Trays ride on two level supports across the top of a warehouse vehicle. This part is one support; we need 400 a year.

It fits between two upright posts of 40 x 40 mm, whose facing sides are 420 mm apart, and its top is level with theirs, 595 mm above the floor. A bought corner bracket, 36 mm wide, sits under each end against the post, with one hole for an M8 screw 22 mm from the post's face. The bracket's top meets the support's underside at 555 mm.

A full tray of 100 kg may rest on one support alone, at its middle. People also grip it to push the vehicle. It must be replaceable with a hex key.

A straight support with an M8 joint near each end suits slotted aluminium profile: the screw finds a nut in the slot, so there is nothing to drill. I take the 40 x 40 section with 8 mm slots, which fills the height from 555 to 595 and matches the posts.

Treated as resting freely at its ends, 1000 N in the middle gives 1000 x 420/4 = 105 N m. The section's modulus is about 4600 mm³, so the stress is 23 MPa, far below what 6063-T6 bears.

The only work is a square saw cut at 420 mm. The slots' lips are rounded by 0.5 mm in the die, since hands close round this bar.

CAD program (CadQuery, mm):

```python
"""Crossbar, drawn standing on end: the origin is the middle of one sawn end, and its length runs up Z. On the vehicle it lies level."""

import cadquery as cq

WIDTH = 500
POST = 40
SIDE_Y = WIDTH / 2
INNER_Y = SIDE_Y - POST
PROFILE_R = 3
SLOT_W = 8.2
SLOT_LIP = 4.5
SLOT_DEEP = 12.2
CORE_D = 6.8
LIP_R = 0.5  # the die rounds the slots' lips, where a hand grips


def is_lip(edge):
    """Whether an upright edge is where a slot meets an outer face."""
    x, y = abs(edge.Center().x), abs(edge.Center().y)
    return max(x, y) > POST / 2 - 0.01 and min(x, y) < SLOT_W / 2 + 0.01


def profile(length):
    face = POST / 2
    lip, floor = face - SLOT_LIP, face - SLOT_DEEP
    half = [(SLOT_W / 2, face), (SLOT_W / 2, lip), (7, lip), (7, face - 2), (10.2, face - 2), (10.2, 11.5), (6.5, floor)]
    slot = cq.Workplane("XY").polyline(half + [(-u, v) for u, v in half[::-1]]).close().extrude(length)
    corners = cq.Workplane("XY").rarray(30.2, 30.2, 2, 2).rect(6, 6).extrude(length).edges("|Z").fillet(1.5)

    body = cq.Workplane("XY").rect(POST, POST).extrude(length).edges("|Z").fillet(PROFILE_R)
    for angle in (0, 90, 180, 270):
        body = body.cut(slot.rotate((0, 0, 0), (0, 0, 1), angle))
    body = body.edges("|Z").filter(is_lip).fillet(LIP_R)
    return body.cut(corners).faces(">Z").workplane(origin=(0, 0, 0)).hole(CORE_D)


length = 2 * INNER_Y

result = profile(length)
```
